- Seals the connector plate on the rear of a robot's foot against dust, splashes and some oil.
- Between: a milled face on an iron casting and a painted steel plate, 140 × 170 mm and only 2 mm thick.
- Datum: the plate's centre. The casting's opening is 112 × 144 mm with 11 mm corners, and must stay free for the fittings.
- Eight M4 screws pass through, at x = ±63 and z = ±26 and ±78 mm.
- The plate comes off for service and goes back on.
- 1,500 a year.

Both faces are flat, so a flat sheet seal is enough. Nitrile rubber resists oil and survives being clamped again. A cutting die makes it in one stroke.

The outline follows the plate and the window follows the opening, which leaves a band 13 to 14 mm wide. The 4.5 mm screw holes keep at least 3.75 mm of rubber on either side, so the band seals past every screw.

It is only 0.5 mm thick. A thick, soft seal would let the 2 mm plate bow between its screws. With the brief's eight screws alone, the top and bottom edges would have none for 126 mm. Pressing the rubber there with only 0.1 MPa would bow a 40 mm strip of the plate by 0.15 mm, far more than 0.5 mm of solid rubber gives at that pressure. The middle of both edges would hardly be pressed and could let water in. So the seal has holes for two more M4 screws, at x = 0 and z = ±78 mm, which go through seal and plate into the casting. They halve the span, and the bow falls to 0.01 mm. Their holes leave 3.75 mm of rubber toward the opening, 1 mm less than the other eight, which is still enough right beside a screw. The plate's designer is asked for two 4.5 mm holes at the same places, and the casting's designer for two M4 threads, 10 mm deep. At 63 mm, the spans along the top and bottom edges are still the longest, and they are the places to watch in a splash test.

The model, in CadQuery:

```python
"""Connector gasket, drawn lying flat about the plate's centre: the brief's z is y here, and z is the thickness."""

import cadquery as cq

CLEAR = {3: 3.4, 4: 4.5, 5: 5.5, 6: 6.6, 8: 9, 10: 11, 16: 18}
PANEL = (140, 170)
PANEL_WINDOW = (112, 144)
GASKET_T = 0.5
PANEL_SCREWS = [(x, z) for x in (-63, 63) for z in (-78, -26, 26, 78)] + [(0, -78), (0, 78)]  # the last two press the middle of the top and bottom edges


def oblong(width, height, radius):
    """A gasket-thick block standing on XY, with its upright edges rounded."""
    return (
        cq.Workplane("XY")
        .box(width, height, GASKET_T, centered=(True, True, False))
        .edges("|Z")
        .fillet(radius)
    )


screw_holes = cq.Workplane("XY").pushPoints(PANEL_SCREWS).circle(CLEAR[4] / 2).extrude(GASKET_T)

result = oblong(*PANEL, 5).cut(oblong(*PANEL_WINDOW, 11)).cut(screw_holes)
```
